A 28 mm torch cable and two 7 mm motor leads pass through a hollow reducer in a robot's roll axis. The reducer's input, bore 46, spins round them at up to 3,500 rpm. This part turns with the forearm and guards the lines from that bore and from each other.

Measure from its front face, rearward. In front it is held in a recess, Ø61.5 × 3 deep, with three M3 threads on Ø54, round a Ø45 bore. The spinning bore ends at 96. From about 106 the two leads must come outside, because behind that they wind up in a flat tray, round this part, as the axis rolls ±155°. A fixed cover begins at 145.5; the lip of its rubber grommet, Ø37 inside and Ø43.2 outside, stands forward to 144. The leads arrive with plugs already on, up to 26 × 10 mm in section. It goes in from the front. 800 a year.

Acetal slides well on cable jackets and does no harm if it ever touches the spinning bore. I turn it from rod to 44.88 mm, which leaves 0.56 mm all round, with a 61 mm collar for the three screws.

A 30 mm bore for the torch cable is set 4.5 mm off centre. That makes room for two 8 mm lead bores beside it, with 1.75 mm of wall outside them. A plug can't pass an 8 mm hole, so a broached slot, 6.5 mm wide, joins the bores. The lead is threaded through the large one, plug and all, then pressed sideways into its own through an opening of 6.7 mm, which holds it there.

At 106 mm the outside steps down to a milled drum of 17.5 mm radius round the torch cable. The leads come out at this shoulder and wind on the drum. It ends at 143, 1 mm short of the cover's grommet.

Sharp mouths and slot edges would chafe the jackets as the axis rolls. So both mouths of the torch bore are rounded to 1 mm, and those of the lead bores and the slot's edges on the drum and along the torch bore to 0.5 mm. The lead bores cut 0.5 mm deep into the drum, and run out there in a taper.

The part in build123d (millimetres):

```python
"""J4 cable tube. J4 is the roll axis, along X; the front face lies at x = -208, and rearward is +X."""

import math
from dataclasses import dataclass
from build123d import *

WIDE_SLIP = 0.12
POINT, JIG_POINT, LARGEST_POINTED = 140, 118, 25  # angle of the drills; larger ones are flat
PITCH = {3: 0.5, 4: 0.7, 5: 0.8, 6: 1, 8: 1.25, 10: 1.5, 12: 1.75, 16: 2}
CORE_DRILL = {3: 2.5, 4: 3.3, 5: 4.2, 6: 5, 8: 6.8, 10: 8.5, 12: 10.2, 16: 14}
CLEARANCE = {3: 3.4, 4: 4.5, 5: 5.5, 6: 6.6, 8: 9, 10: 11, 12: 13.5, 16: 18}
COUNTERBORE = {3: 6.5, 4: 7.5, 5: 9.5, 6: 11, 8: 15, 10: 18, 12: 20}


def point(axis, h, u=0.0, v=0.0):
    """The point at h along an axis; u and v are the two other coordinates, in the order x, y, z."""
    return Vector({"X": (h, u, v), "Y": (u, h, v), "Z": (u, v, h)}[axis[-1]])


def sense(way):
    return -1 if way[0] == "-" else 1


def facing(way, h, u=0.0, v=0.0, turn=0.0):
    """The place whose Z looks along way ("+X", "-Y", ...), and whose X is turned from u toward v."""
    return Location(Plane(point(way, h, u, v), x_dir=point(way, 0, *polar(1, turn)), z_dir=point(way, sense(way))))


def polar(r, angle, centre=(0, 0)):
    return centre[0] + r * math.cos(math.radians(angle)), centre[1] + r * math.sin(math.radians(angle))


def bolt_circle(pcd, count, first=0.0, centre=(0, 0)):
    return tuple(polar(pcd / 2, first + 360 * k / count, centre) for k in range(count))


def corners(circles, inset=0.0):
    """For each of the circles (u, v, r), taken anticlockwise: its radius and the angles at which the outline meets and leaves it."""
    normals = [math.degrees(math.atan2(b[1] - a[1], b[0] - a[0]) - math.acos((a[2] - b[2]) / math.dist(a[:2], b[:2]))) for a, b in zip(circles, (*circles[1:], circles[0]))]
    turns = [(normals[k] - normals[k - 1]) % 360 - 360 * (c[2] < 0) for k, c in enumerate(circles)]
    return [(c[:2], c[2] - inset, normals[k - 1], normals[k - 1] + turns[k]) for k, c in enumerate(circles)]


def outline(axis, h, circles, inset=0.0):
    """The wire of arcs and tangents round circles (u, v, r) at level h; a negative r is a hollow corner."""
    if len(circles) == 1:
        return Wire.make_circle(circles[0][2] - inset, Plane(facing("+" + axis[-1], h, *circles[0][:2])))
    arcs = [[point(axis, h, *polar(r, a, centre)) for a in (a0, (a0 + a1) / 2, a1)] for centre, r, a0, a1 in corners(circles, inset)]
    return Wire([edge for arc, after in zip(arcs, arcs[1:] + arcs[:1]) for edge in (Edge.make_three_point_arc(*arc), Edge.make_line(arc[2], after[0]))])


def prism(axis, circles, h0, h1, inset=0.0):
    return Solid.extrude(Face(outline(axis, h0, circles, inset)), point(axis, h1 - h0))


def spun(axis, profile, centre=(0, 0)):
    """A body of revolution from corners (diameter, level), or (diameter, level, radius) where a corner is rounded."""
    spots = [point(axis, p[1], centre[0] + p[0] / 2, centre[1]) for p in profile]
    section = Face(Wire.make_polygon(spots))
    for spot, p in zip(spots, profile):
        if len(p) > 2:
            section = section.fillet_2d(p[2], [min(section.vertices(), key=lambda v: (Vector(v) - spot).length)])
    return Solid.revolve(section, 360, Axis(point(axis, 0, *centre), point(axis, 1)))


def chamfered(profile):
    """A turned profile whose corners (diameter, level, size) are broken at 45 degrees."""
    out = []
    for k, p in enumerate(profile):
        for q in (profile[k - 1], profile[(k + 1) % len(profile)]) if len(p) > 2 else ():
            share = p[2] / math.hypot((q[0] - p[0]) / 2, q[1] - p[1])
            out.append((p[0] + (q[0] - p[0]) * share, p[1] + (q[1] - p[1]) * share))
        out += [p] * (len(p) == 2)
    return out


def turned(axis, profile, centre=(0, 0)):
    return spun(axis, chamfered(profile), centre)


def mouth_round(way, level, spot, d, r):
    """What rounds the mouth of a bore along X, which opens along way, to r. It begins 0.01 clear of bore and face, so that it cuts both cleanly."""
    s = sense(way)
    return spun("X", [(0, level - 2 * r * s), (d - 0.02, level - 2 * r * s), (d - 0.02, level + 0.01 * s, r + 0.01), (d + 4 * r, level + 0.01 * s), (d + 4 * r, level + s), (0, level + s)], spot)


@dataclass(frozen=True)
class Holes:
    """Like holes drilled from the side way. kind: "drilled", "flat", "reamed" or "tapped"; over: stock above the mouth that they clear too."""
    way: str
    mouth: float
    spots: tuple
    d: float
    depth: float
    kind: str = "drilled"
    over: float = 0.0
    pitch: float = 0.0
    jig: bool = False  # reamed in a jig: to the floor, behind a plain twist drill

    @property
    def lead(self):
        return self.pitch or PITCH[self.d]

    @property
    def drill(self):
        """Diameter and full depth of the drilled hole."""
        if self.kind == "tapped":
            return self.d - self.pitch if self.pitch else CORE_DRILL[self.d], self.depth + 2.5 * self.lead
        return (self.d - 0.2, self.depth + (not self.jig)) if self.kind == "reamed" else (self.d, self.depth)

    def places(self):
        return [facing(self.way, self.mouth, *spot) for spot in self.spots]

    def solids(self):
        (d, depth), s = self.drill, sense(self.way)
        cone = 0 if self.kind == "flat" or d > LARGEST_POINTED else d / 2 / math.tan(math.radians((JIG_POINT if self.jig else POINT) / 2))
        profile = [(0, -self.over), (self.d, -self.over), (self.d, self.depth), *[(d, self.depth), (d, depth)] * (d < self.d), (0, depth + cone)]
        return [spun(self.way, [(a, self.mouth - s * b) for a, b in dict.fromkeys(profile)], spot) for spot in self.spots]


@dataclass(frozen=True)
class Screws:
    """Socket screws whose heads look along way and bear at seat; their thread begins at face."""
    d: int
    length: int
    way: str
    seat: float
    face: float
    spots: tuple

    def places(self):
        return [facing(self.way, self.seat, *spot) for spot in self.spots]

    def clear(self, beyond=0.5):
        return Holes(self.way, self.seat, self.spots, CLEARANCE[self.d], abs(self.seat - self.face) + beyond)

    def sunk(self, mouth, over=0.0):
        return Holes(self.way, mouth, self.spots, COUNTERBORE[self.d], abs(mouth - self.seat), "flat", over)

    def tapped(self, depth=0.0):
        return Holes(self.way, self.face, self.spots, self.d, depth or self.length - abs(self.seat - self.face) + 2 * PITCH[self.d], "tapped")


def machined(*setups):
    """What the mill takes away in these set-ups, feature by feature."""
    return [feature.solids() for setup in setups for feature in setup]


@dataclass(frozen=True)
class StrainWave:
    """A closed, greased, hollow strain wave unit: seat of the flange at z = 0, output toward +Z."""
    size: int
    ratio: int
    torque: int  # rated, N m
    flange: tuple  # diameter, thickness
    screws: tuple  # thread, pcd, count
    body: int
    depth: float
    output: tuple  # diameter, level of its face
    output_screws: tuple
    shaft: tuple  # outside, bore
    end: tuple  # of the input: diameter, level
    input_screws: tuple


J4_REDUCER = StrainWave(40, 50, 137, (175, 14), (6, 158, 12), 140, 40, (118, 30), (6, 88, 12), (55, 46), (64, -48), (4, 55, 6))
J4_SEAT = -166
ELBOW_BACK = -96
ELBOW_COVER_BACK = -58
COVER_WALL = 4.5
J4_OUTPUT = J4_SEAT - J4_REDUCER.output[1]
ROOT_SEAT = J4_OUTPUT - 12
J4_TUBE = (45, ELBOW_BACK - 6)
ROOT_BORE = 62
WRIST_LEAD = 7
TUBE_COLLAR = (ROOT_BORE - 1, ROOT_SEAT + 3)  # screwed into a recess of the output flange: diameter, rear face
J4_TUBE_SCREWS = Screws(3, 8, "-X", ROOT_SEAT, TUBE_COLLAR[1], bolt_circle(54, 3, 60))
DRUM_END, LEAD_DRUM = ELBOW_COVER_BACK - COVER_WALL - 2.5, (-4.5, 0, 17.5)  # y, z, radius
J4_TUBE_PROFILE = [(0, ROOT_SEAT), (TUBE_COLLAR[0], ROOT_SEAT, 0.3), (*TUBE_COLLAR, 0.3), (J4_TUBE[0] - WIDE_SLIP, TUBE_COLLAR[1]), (J4_TUBE[0] - WIDE_SLIP, DRUM_END), (0, DRUM_END)]
TORCH_BORE = 30
WOUND, LEAD_ANGLES = LEAD_DRUM[2] + WRIST_LEAD / 2, (-15, 15)  # radius of a lead's middle on the drum; angles of the two lead bores, seen from the drum's middle
LEAD_SPOTS, LEAD_BORE = tuple(polar(WOUND, angle, LEAD_DRUM[:2]) for angle in LEAD_ANGLES), WRIST_LEAD + 1
LEAD_BORE_PROFILE = [(0, ROOT_SEAT - 1), (LEAD_BORE, ROOT_SEAT - 1), (LEAD_BORE, J4_TUBE[1] + 0.5), (LEAD_BORE - 3, J4_TUBE[1] + 6), (0, J4_TUBE[1] + 6)]  # runs out on the drum in a taper
LEAD_SLOT = (WRIST_LEAD - 0.5, WOUND + 3)  # width, and reach from the drum's middle
TORCH_ROUND, LEAD_ROUND = 1, 0.5  # radii: of the torch bore's mouths; of the lead bores' mouths and the slot's edges
SLOT_HALF, SLOT_END = LEAD_SLOT[0] / 2, LEAD_DRUM[0] + LEAD_SLOT[1] - LEAD_ROUND
# Middles of the rounds on the slot's edges: z, and y at the torch bore and on the drum; 0.02 leaves each outline a short tangent
EDGE_Z = SLOT_HALF + LEAD_ROUND
BORE_EDGE, DRUM_EDGE = [LEAD_DRUM[0] + math.sqrt((r + 0.02) ** 2 - EDGE_Z ** 2) for r in (TORCH_BORE / 2 + LEAD_ROUND, LEAD_DRUM[2] - LEAD_ROUND)]
KEYHOLE = ((*LEAD_DRUM[:2], TORCH_BORE / 2), (BORE_EDGE, -EDGE_Z, -LEAD_ROUND), (SLOT_END, LEAD_ROUND - SLOT_HALF, LEAD_ROUND), (SLOT_END, SLOT_HALF - LEAD_ROUND, LEAD_ROUND), (BORE_EDGE, EDGE_Z, -LEAD_ROUND))  # torch bore and slot
SLOTTED_DRUM = (LEAD_DRUM, (DRUM_EDGE, -EDGE_Z, LEAD_ROUND), (5, 0, -SLOT_HALF), (DRUM_EDGE, EDGE_Z, LEAD_ROUND))


def drilled_round(profile, *holes, axis="Z"):
    with BuildPart() as ring:
        add(turned(axis, profile))
        for tools in machined(holes):
            add(tools, mode=Mode.SUBTRACT)
    return ring.part


with BuildPart() as tube:
    add(drilled_round(J4_TUBE_PROFILE, J4_TUBE_SCREWS.clear(), axis="X"))
    add([spun("X", LEAD_BORE_PROFILE, spot) for spot in LEAD_SPOTS], mode=Mode.SUBTRACT)
    around = prism("X", ((0, 0, J4_TUBE[0]),), J4_TUBE[1], DRUM_END + 1) + [mouth_round("+X", J4_TUBE[1], spot, LEAD_BORE, LEAD_ROUND) for spot in LEAD_SPOTS]
    add(around - prism("X", SLOTTED_DRUM, J4_TUBE[1] - 2, DRUM_END + 1), mode=Mode.SUBTRACT)
    add(prism("X", KEYHOLE, ROOT_SEAT - 1, DRUM_END + 1), mode=Mode.SUBTRACT)
    add([mouth_round("-X", ROOT_SEAT, spot, LEAD_BORE, LEAD_ROUND) for spot in LEAD_SPOTS], mode=Mode.SUBTRACT)
    add([mouth_round(way, level, LEAD_DRUM[:2], TORCH_BORE, TORCH_ROUND) for way, level in (("-X", ROOT_SEAT), ("+X", DRUM_END))], mode=Mode.SUBTRACT)

result = tube.part
```
